This is the backbone of a floor scrubber's squeegee. Two curved blade holders hang below it, and dirty water is sucked out between them.

Datum: the suction outlet's centre; y forward.
- Outlet: tube of 38 mm outside, 34 inside, standing on top.
- Rear holder with blade: arc about y 738, outer radius 771.5 mm, ±45°.
- Front holder with blade: arc about y 935, radii 894.5 to 904 mm, ±36.5°.
- Carrier screws: M8 at x ±130, y 13.
- Castor brackets: M8 at x ±350, y 81.
- Wall rollers, 96 mm: M8 at x ±513, y 150, on top.
- Load: 1.67 kN rearward at one roller if it catches at full drive.
- Always wet with alkaline dirt; handled bare-handed.
- The deburring drum takes 300 mm at most.
- 500 a year.

Everything here bolts or welds to one level, so the beam is a flat crescent, laser cut from 5 mm stainless 304. Coated mild steel would rust wherever grit wears through.

Its edges follow the two arcs and overhang the blades' clamping by 1 mm. That makes it 76 mm wide in the middle and about 1,090 mm long. If a roller catches, the beam bends in its own plane about the carrier screw: 1,670 × 383 = 640 N m on about 4,620 mm³ is 138 MPa, against a yield of about 205. The holders below stiffen it further.

Round ears of 26 mm radius carry the rollers. Six 10.5 mm holes locate weld nuts, because 5 mm of sheet is thin for an M8 thread that is used daily. The outlet hole matches the tube's 34 mm bore, so nothing catches dirt.

The beam is too long for the drum, so both faces' outlines are broken by 0.3 mm with a chamfer mill, and the sharp corners get 2 mm radii. The outlet hole's lower edge gets the same 0.3 mm: with the outlines alone broken, it would stay sharp from the laser, just where a bare finger clears a blockage. Its upper edge stays square, flush with the tube's bore.

The part in FreeCAD (millimetres):

```python
"""Squeegee beam. The origin is 368 forward of the outlet's centre, on the level of the beam's underside; z points up."""

import math
import FreeCAD as App
import Part
from FreeCAD import Vector

SIDES = (-1, 1)


def sin(degrees):
    return math.sin(math.radians(degrees))


def cos(degrees):
    return math.cos(math.radians(degrees))


HOSE_D = 38
EDGE_BREAK = 0.3
WELD_NUT_HOLE = 10.5
BEAM_T = 5
RIB_T = 4
BLADE_T = 4
BAND_T = 1.5
REAR_ARC, FRONT_ARC = (370, 762, 45), (567, 900, 36.5)  # the rib's centre, inner radius and half angle
OUTLET_Y = -368
CARRIER_KNOBS = [(-130, -355), (130, -355)]
CASTOR_X = 350
CASTOR_KNOB_Y = -287
ROLLER_AT = (513, -218)
BEAM_CORNER = 2


def holes(points, diameter):
    """Cylinders to cut through the beam."""
    return [Part.makeCylinder(diameter / 2, BEAM_T + 2, Vector(x, y, -1)) for x, y in points]


BEAM_KNOBS = CARRIER_KNOBS + [(s * CASTOR_X, CASTOR_KNOB_Y) for s in SIDES]


def on_arc(arc, radius, turn):
    return Vector(radius * sin(turn), arc[0] - radius * cos(turn), 0)


def beam_blank():
    outer, inner = REAR_ARC[1] + RIB_T + BLADE_T + BAND_T + 1, FRONT_ARC[1] - BLADE_T - BAND_T - 1
    rear = [on_arc(REAR_ARC, outer, k * REAR_ARC[2]) for k in (-1, 0, 1)]
    front = [on_arc(FRONT_ARC, inner, k * (FRONT_ARC[2] + 0.3)) for k in (-1, 0, 1)]
    plan = Part.Wire([
        Part.Arc(*rear).toShape(),
        Part.LineSegment(rear[2], front[2]).toShape(),
        Part.Arc(*reversed(front)).toShape(),
        Part.LineSegment(front[0], rear[0]).toShape(),
    ])
    beam = Part.Face(plan).extrude(Vector(0, 0, BEAM_T))

    rollers = [(s * ROLLER_AT[0], ROLLER_AT[1]) for s in SIDES]
    for x, y in rollers:
        # turned so that the cylinder's seam is inside the beam
        pad = Part.makeCylinder(26, BEAM_T, Vector(x, y, 0)).rotated(Vector(x, y, 0), Vector(0, 0, 1), 90)
        beam = beam.fuse(pad)
    beam = beam.removeSplitter()

    corners = [e for e in beam.Edges if e.BoundBox.ZLength > BEAM_T / 2]
    beam = beam.makeFillet(BEAM_CORNER, corners)
    return beam.cut(Part.makeCompound(
        holes([*rollers, *BEAM_KNOBS], WELD_NUT_HOLE) + holes([(0, OUTLET_Y)], HOSE_D - 4)
    ))


blank = beam_blank()
rims = [f for f in blank.Faces if f.BoundBox.ZLength < 0.1]

# the largest hole's lower edge, where fingers clear blockages
outlet = [
    e for e in blank.Edges
    if isinstance(e.Curve, Part.Circle)
    and abs(e.Curve.Radius - (HOSE_D - 4) / 2) < 0.01
    and e.CenterOfMass.z < 0.1
]

result = blank.makeChamfer(EDGE_BREAK, [e for rim in rims for e in rim.OuterWire.Edges] + outlet)
Part.show(result)
```
